Joins a drone's tubular landing leg to the underside of its frame. Datum: the point where the leg's axis meets the flat deck; x points the way the leg leans, in mm.

- Leg: aluminium tube, 30 outside and 26 inside, leaning 16.75° from upright. Its end lies 22 down the axis, with a countersunk mouth 28.6 wide.
- An M5 cross bolt passes through the tube along y, 24 beyond its end.
- Three M5 screws into the frame at (4, 24), (4, −24) and (−24, 0).
- A 6 mm dowel stands 1 proud of the deck at (12.4, 30.8), or at −30.8 on the opposite hand. One part must fit both.
- Hard landing: about 2 kN along the leg and 140 N m of bending at its top.
- Mud and rain; 1000 a year.

Bending rules this part. A solid plug inside the tube avoids a thin cast socket wall round it, and leaves the tube's outside clean. At 25.6 mm diameter its modulus is 1.65 cm³, so 140 N m makes 85 MPa. The shoulder's corner raises that to an estimated 150 MPa, against a yield of 200 for A356-T6, so it needs a load test. A 1.5 mm radius there fits inside the tube's countersink.

The leaning axis would waste much metal and set-up time in milling. At 1000 a year it is investment cast, heat-treated and drilled.

The plug is 45 mm long, with the cross bolt near its middle. Above the shoulder a 30 mm boss continues the tube and blends with 4 mm into a 10 mm flange. The flange is symmetrical about x, so one casting serves all corners, and its pads, 7 mm in radius, stop short of the dowel.

CAD program (CadQuery, mm):

```python
"""Leg mount. A flange under the deck with a plug for the leg, which leans toward +x."""

import math
import cadquery as cq

SKID_D = 30
SKID_LEAN = 10
LEG_SPLAY = 13.5
MOUNT_FLANGE, MOUNT_DISC_R, MOUNT_PAD_R, MOUNT_ROOT_R, MOUNT_SCREWS = 10, 22, 7, 4, ((4, 24), (4, -24), (-24, 0))
LEG_SEAT, PLUG_D, PLUG_L, PLUG_R, LEG_BOLT = 22, 25.6, 45, 1.5, 24  # the plug is solid and blends into its shoulder
CLEAR = {3: 3.4, 4: 4.5, 5: 5.5, 6: 6.6, 8: 8.4}


def sin(degrees):
    return math.sin(math.radians(degrees))


def cos(degrees):
    return math.cos(math.radians(degrees))


LEG_UP = cq.Vector(-sin(LEG_SPLAY), -cos(LEG_SPLAY) * sin(SKID_LEAN), cos(LEG_SPLAY) * cos(SKID_LEAN))  # of the rear right leg
LEG_TILT = math.degrees(math.acos(LEG_UP.z))


def mirrored(points):
    """Half an outline, completed across y = 0."""
    return [*points, *((x, -y) for x, y in reversed(points))]


LEG_DOWN = cq.Vector(sin(LEG_TILT), 0, -cos(LEG_TILT))  # in the leg mount


def leg_point(depth):
    return LEG_DOWN * depth


def leg_mount_casting():
    boss = leg_point(MOUNT_FLANGE / cos(LEG_TILT))
    pads = cq.Workplane("XY").pushPoints(MOUNT_SCREWS).circle(MOUNT_PAD_R).extrude(-MOUNT_FLANGE)
    disc = cq.Workplane("XY").center(boss.x, 0).circle(MOUNT_DISC_R).extrude(-MOUNT_FLANGE)
    web = (
        cq.Workplane("XY")
        .polyline(mirrored([
            (MOUNT_SCREWS[2][0] - 4.5, 5),
            (MOUNT_SCREWS[0][0] - 4.5, MOUNT_SCREWS[0][1] + 5),
            (MOUNT_SCREWS[0][0] + 5, MOUNT_SCREWS[0][1] + 4.5),
            (18, 15),
        ]))
        .close()
        .extrude(-MOUNT_FLANGE)
    )

    # the leg seat and its plug, turned upright and then tilted
    plug_r = PLUG_D / 2
    end = -LEG_SEAT - PLUG_L
    leg = (
        cq.Workplane("XZ")
        .moveTo(0, SKID_D / 2)
        .lineTo(SKID_D / 2, SKID_D / 2)
        .lineTo(SKID_D / 2, -LEG_SEAT)
        .lineTo(plug_r + PLUG_R, -LEG_SEAT)
        .threePointArc(
            (plug_r + PLUG_R * (1 - cos(45)), -LEG_SEAT - PLUG_R * (1 - sin(45))),
            (plug_r, -LEG_SEAT - PLUG_R),
        )
        .lineTo(plug_r, end + 1)
        .lineTo(plug_r - 1, end)
        .lineTo(0, end)
        .close()
        .revolve(360, (0, 0), (0, 1))
        .rotate((0, 0, 0), (0, 1, 0), -LEG_TILT)
    )

    above = cq.Workplane("XY").box(4 * SKID_D, 4 * SKID_D, SKID_D, centered=(True, True, False))
    return (
        web.union(disc)
        .union(pads)
        .union(leg)
        .edges("%ELLIPSE")
        .edges("<Z")
        .fillet(MOUNT_ROOT_R)
        .cut(above)
    )


bolt = cq.Workplane("XZ", origin=leg_point(LEG_SEAT + LEG_BOLT).toTuple()).circle(CLEAR[5] / 2).extrude(SKID_D, both=True)
screws = cq.Workplane("XY").pushPoints(MOUNT_SCREWS).circle(CLEAR[5] / 2).extrude(-MOUNT_FLANGE)

result = leg_mount_casting().cut(bolt).cut(screws)
```
